A toy car has two small motors, each turning a gear train at up to 10,000 rpm, and this is the first gear of both trains. It goes on a 2 mm shaft, knurled to 2.2 mm over the crests, that stands 7 mm out of the motor, whose boss takes the first 1.6 mm. It meshes with acetal wheels of module 0.5, 20 degrees and profile shift -0.3: one has 36 teeth at 11 mm centre distance, the other 48 at 14 mm. Measured from the motor's face, their teeth lie at 2.8 to 4.9 mm and 2.75 to 5.25 mm. One motor is put in place with the gear already on, through a 6.25 mm hole. A sudden reversal gives 16 mN m. The trains run greased in closed cases, and 200,000 gears are needed a year.

Eight teeth give 4.5 and 6 to 1 in the first pair, and one gear serves both motors. It is moulded in nylon, which runs well on the acetal wheels.

- **Teeth:** a profile shift of +0.3 thickens the roots and cancels the wheels' -0.3, so the centre distances stay standard. The tips are shortened a little to keep a land. They measure 5.2 mm across and pass the 6.25 mm hole.
- **Width:** 4 mm. Set 2 mm from the motor's face, it covers both wheels with at least 0.75 mm to spare at each end. The tooth force is 16/2 = 8 N.
- **Bore:** 1.92 mm, a press fit on the knurl, whose crests cut 0.14 mm deep into it. Under the tooth roots 0.56 mm of wall remains, and 0.42 mm beyond the crests, so a tighter fit would risk splitting it.

Teeth and bore lie in one half of the mould, which keeps them concentric. The gate is on the flat end.

The part in CadQuery (millimetres):

```python
"""Pinion; z = 0 is its end away from the motor, 6 mm from the motor's face."""

from math import acos, cos, pi, radians, sin, tan
import cadquery as cq

PIN_D = 2
GRIP = 0.08
MODULE = 0.5
PRESSURE = 20
BACKLASH = 0.05
SHIFT = 0.3
PINION_T = 8
PINION_W = 4


def teeth(count, shift, module):
    """Involute teeth, the first one along x; a pinion's tips are shortened, to keep a land."""
    pitch, angle = module * count / 2, radians(PRESSURE)
    base, root = pitch * cos(angle), pitch - module * (1.25 - shift)
    tip = pitch + module * (shift + (0.9 if shift > 0 else 1))
    start = max(base, root)
    middle = (start + tip) / 2

    def flank(k, side, r):
        roll = acos(min(base / r, 1))
        half = (pi / 2 + 2 * shift * tan(angle)) / count - BACKLASH / (2 * pitch) + tan(angle) - angle - tan(roll) + roll
        return r * cos(2 * pi * k / count + side * half), r * sin(2 * pi * k / count + side * half)

    profile = cq.Workplane("XY").moveTo(*flank(0, -1, root))
    for k in range(count):
        if k > 0:
            profile = profile.lineTo(*flank(k, -1, root))
        if start > root:
            profile = profile.lineTo(*flank(k, -1, start))
        profile = (
            profile.threePointArc(flank(k, -1, middle), flank(k, -1, tip))
            .lineTo(*flank(k, 1, tip))
            .threePointArc(flank(k, 1, middle), flank(k, 1, start))
        )
        if start > root:
            profile = profile.lineTo(*flank(k, 1, root))
    return profile.close()


result = (
    teeth(PINION_T, SHIFT, MODULE)
    .extrude(PINION_W)
    .faces(">Z")
    .workplane(origin=(0, 0, PINION_W))
    .hole(PIN_D - GRIP)
)
```
